Design the shank bar for the inner side of a right-leg prosthesis. Distances are from the knee axis, with the head's back 55 mm from the limb's middle.

- From 22 mm below the axis the back leans in by 3.5 degrees. Down to 105 mm below, the bar's line slopes back by 14 degrees; from there it runs upright, 14 mm behind the axis.
- 3 mm rivets on that line: 35, 48, 114, 176 and 250 mm below.
- M5 countersunk screws, square to the middle plane: 358 and 399 mm below. Behind each, a 12 mm rod end must enter the bar's back by 1.5 mm and take the shear.
- A 14 mm stud, 14.04 mm at its seat, is pressed into the head. Its length suits a head 4 mm thick, within 0.04 mm either way, and leaves the hinge 0.2 mm of end play.
- The thigh bar's head, 39 mm across, turns 1 mm outside yours. Its notch has a floor at radius 13.5 mm and runs from 24 to 194 degrees, measured from straight ahead down and round to the rear. The knee must stop at 0 and 110 degrees.

Loads: 60 Nm of fore-and-aft bending at the upper screw, 30 Nm on the stop. 300 a year.

Bending at the upper screw sizes the shaft. At 22 x 4 mm, with a crowned outer face and the rod's seat cut out, about 230 mm³ is left: 60 Nm gives 260 MPa. Mild steel would yield, so it is 42CrMo4.

The notch is 170 degrees wide and the knee needs 110, so a 60 degree shoulder on the head stops it at both ends. It spans radii of 14 to 20 mm and stands 4 mm high, which reaches 3 mm into the notch. At 17 mm, 30 Nm puts 1.8 kN on it. A 0.5 mm radius eases its root.

Shoulder and bar are one piece. The blank is therefore cut from 10 mm plate, bent once by 3.5 degrees and milled on both faces: to 8 mm at the shoulder and to 4 mm or less everywhere else, the head within 0.04 mm. At 300 a year that wastes steel but needs no die.

The rods' seats are 12.05 mm wide and 1.5 mm deep. The lower corners are rounded to 8 mm, and the stud's bore is chamfered at the back to lead it in.

CAD program (build123d, mm):

```python
"""Inner lower bar, drawn from the knee axis at the head's back: x forward, y up. z points outward until the last step mirrors the bar.
Constants that end in _X and _Z are places on the whole limb, where the knee axis lies at KNEE_X and KNEE_Z."""

import math
from functools import cache
from build123d import *

KNEE_X = 26
KNEE_Z = 510
BAR_T = 4
BAR_BEND_R = 16
CROWN_R, CROWN_RISE, CROWN_OUT_R, CROWN_OUT = 36, 0.2, 60, 16  # the crown's arc, its apex over the land, its run-out
LOWER_W, LOWER_X, LOWER_END_Z, LOWER_END_R = 22, 12, 88, 8
LOWER_KINK_Z, LOWER_LEAN, LOWER_KINK_R, LOWER_CROWN_Z = 405, 14, 200, 472
LOWER_BEND_Z, LOWER_SLOPE = 488, 3.5
SOCKET_RIVET_Z = (260, 334, 396)
BAND_RIVET_Z = (462, 475)
SCREW_Z = (111, 152)
RIVET_HOLE = 3.1
SCREW_HEAD_D = 9.3
SCREW_HOLE = 5.3
SLEEVE_D = 12
SLEEVE_SEAT_D, SLEEVE_SEAT = SLEEVE_D + 0.05, 1.5  # its ends enter the bars' backs and take the shear off the screws
HEAD_R = 14.5
HORN_R = 19.5
LOWER_SHOULDER = -6
STOP_R, STOP_W, STOP_H, STOP_ANGLE, STOP_ARC = 17, 6, 4, -54, 60  # a solid shoulder on the lower head, between two of the upper head
STOP_CORNER_R, STOP_ROOT_R = 2.2, 0.5
STUD_D = 14
LEAD_IN = 0.4
HANGING = (Align.CENTER, Align.CENTER, Align.MAX)


def polar(r, angle):
    return r * math.cos(math.radians(angle)), r * math.sin(math.radians(angle))


def punch(places, d, depth=16):
    with Locations(*places):
        Cylinder(d / 2, depth, rotation=(0, 0, 40), mode=Mode.SUBTRACT)


def lead_in(places, d, size=LEAD_IN):
    """Chamfers the mouths of holes; each place's z points out of its hole."""
    with Locations(*places):
        Cone(d / 2, d / 2 + 2 * size, 2 * size, mode=Mode.SUBTRACT)


def bar_plane(bend_z, slope):
    """The inner face of a bar's shaft, with its origin on the bend."""
    return Plane((0, bend_z - KNEE_Z, 0), x_dir=(1, 0, 0), z_dir=(0, -math.sin(math.radians(slope)), math.cos(math.radians(slope))))


def on_bar(bend_z, slope, x, z, lift=0):
    """The place on a bar's shaft at the limb's x and z."""
    return bar_plane(bend_z, slope).location * Pos(x - KNEE_X, (z - bend_z) / math.cos(math.radians(slope)), lift)


def lower_x(z):
    return LOWER_X + max(z - LOWER_KINK_Z, 0) * math.tan(math.radians(LOWER_LEAN))


def on_lower(z, lift=0):
    return on_bar(LOWER_BEND_Z, LOWER_SLOPE, lower_x(z), z, lift)


def on_screw(z, lift=0):
    """A place on an M5 screw, which points straight across the limb."""
    return Pos(on_lower(z).position) * Pos(0, 0, lift)


def lower_middle(first_z, last_z):
    """The lower bar's middle line in the plane of its shaft."""
    plane = bar_plane(LOWER_BEND_Z, LOWER_SLOPE)
    with BuildLine() as line:
        FilletPolyline(*(tuple(plane.to_local_coords(on_lower(z).position))[:2] for z in (first_z, LOWER_KINK_Z, last_z)), radius=LOWER_KINK_R)
    return line.wire()


@cache
def lower_outline():
    half, lean = LOWER_W / 2, math.tan(math.radians(LOWER_LEAN))
    x, foot, kink, top = LOWER_X - KNEE_X, LOWER_END_Z - KNEE_Z, LOWER_KINK_Z - KNEE_Z, LOWER_SHOULDER
    wide, shift = half * math.hypot(1, lean), half * math.tan(math.radians(LOWER_LEAN / 2))
    with BuildSketch() as sketch:
        Polygon((x - half, foot), (x + half, foot), (x + half, kink - shift), (x + (top - kink) * lean + wide, top), (HEAD_R / 2, HEAD_R * 0.8), (0, 0),
                (x + (top - kink) * lean - wide, top), (x - half, kink + shift), align=None)
        Circle(HEAD_R)
        for corner, radius in (((x - half, foot), LOWER_END_R), ((x + half, foot), LOWER_END_R), ((x + half, kink), LOWER_KINK_R - half), ((x - half, kink), LOWER_KINK_R + half),
                               ((-HEAD_R / 2, -HEAD_R), half / 2), ((HORN_R, top), half / 2)):
            fillet(sketch.vertices().sort_by_distance(corner)[0], radius)
    return sketch.sketch


def stop_plan():
    with BuildSketch() as plan:
        Polygon((0, 0), *(polar(2 * HORN_R, STOP_ANGLE + way * STOP_ARC / 2) for way in (-1, 1)), align=None)
        Circle(STOP_R + STOP_W / 2, mode=Mode.INTERSECT)
        Circle(STOP_R - STOP_W / 2, mode=Mode.SUBTRACT)
        fillet(plan.vertices().filter_by(lambda v: math.hypot(v.X, v.Y) < STOP_R), STOP_CORNER_R)
        fillet(plan.vertices().filter_by(lambda v: math.hypot(v.X, v.Y) > STOP_R + STOP_W / 3), STOP_ROOT_R)
    return plan.sketch


def bent_blank(outline, bend_z, slope):
    """A bar's outline, bent once below or above its head."""
    bend, reach = bend_z - KNEE_Z, 500
    way = math.copysign(reach, bend)
    line = [Vector(-way / 10, 0), Vector(bend, 0), Vector(bend, 0) + Vector(*polar(way, slope))]
    outer = [line[0] + Vector(0, BAR_T), line[1] + Vector(-BAR_T * math.tan(math.radians(slope / 2)), BAR_T), line[2] + Vector(*polar(BAR_T, slope + 90))]
    with BuildPart() as blank:
        with BuildSketch(Plane.YZ) as edge:
            Polygon(*line, *outer[::-1], align=None)
            for corner, radius in zip((line[1], outer[1]), (BAR_BEND_R, BAR_BEND_R + BAR_T)[:: 1 if bend < 0 else -1]):
                fillet(edge.vertices().sort_by_distance(corner)[0], radius)
        extrude(amount=60, both=True)
        extrude(outline, amount=60, both=True, mode=Mode.INTERSECT)
    return blank.part


def crown_waste(path, width, plane):
    """What is cut off a shaft's face along its middle line; the cut lifts out at the line's end."""
    end, way = path.position_at(1), path.tangent_at(1)
    forward, up = polar(CROWN_OUT_R, CROWN_OUT - 90)
    with BuildPart() as waste:
        with BuildLine() as line:
            add(path)
            TangentArc(end, end + way * forward + Vector(0, 0, CROWN_OUT_R + up), tangent=way)
        with BuildSketch(Plane(path.position_at(0) + Vector(0, 0, BAR_T + CROWN_RISE), x_dir=(path.tangent_at(0).Y, 0, 0), z_dir=-path.tangent_at(0))):
            Rectangle(width + 2, 5)
            with Locations((0, -CROWN_R)):
                Circle(CROWN_R, mode=Mode.SUBTRACT)
        sweep(path=line.wire())
    return plane.location * waste.part


@cache
def make_lower_bar_outer():
    with BuildPart() as bar:
        add(bent_blank(lower_outline(), LOWER_BEND_Z, LOWER_SLOPE))
        add(crown_waste(lower_middle(LOWER_END_Z - 5, LOWER_CROWN_Z), LOWER_W, bar_plane(LOWER_BEND_Z, LOWER_SLOPE)), mode=Mode.SUBTRACT)
        punch([on_lower(z) for z in SOCKET_RIVET_Z + BAND_RIVET_Z], RIVET_HOLE)
        punch([on_screw(z) for z in SCREW_Z], SCREW_HOLE)
        lead_in([on_screw(z, BAR_T) for z in SCREW_Z], SCREW_HOLE, (SCREW_HEAD_D - SCREW_HOLE) / 2)
        with Locations(*(on_screw(z, SLEEVE_SEAT) for z in SCREW_Z)):
            Cylinder(SLEEVE_SEAT_D / 2, BAR_T, align=HANGING, mode=Mode.SUBTRACT)
        extrude(Pos(0, 0, BAR_T) * stop_plan(), amount=STOP_H)
        head = bar.faces().filter_by(Plane.XY).filter_by_position(Axis.Z, BAR_T - 0.01, BAR_T + 0.01)[0]
        fillet(head.inner_wires()[0].edges(), STOP_ROOT_R)
        punch([Pos(0, 0)], STUD_D)
        lead_in([Rot(180, 0, 0)], STUD_D)
    return bar.part


with BuildPart() as bar:
    add(make_lower_bar_outer().mirror(Plane.XY))

result = bar.part
```
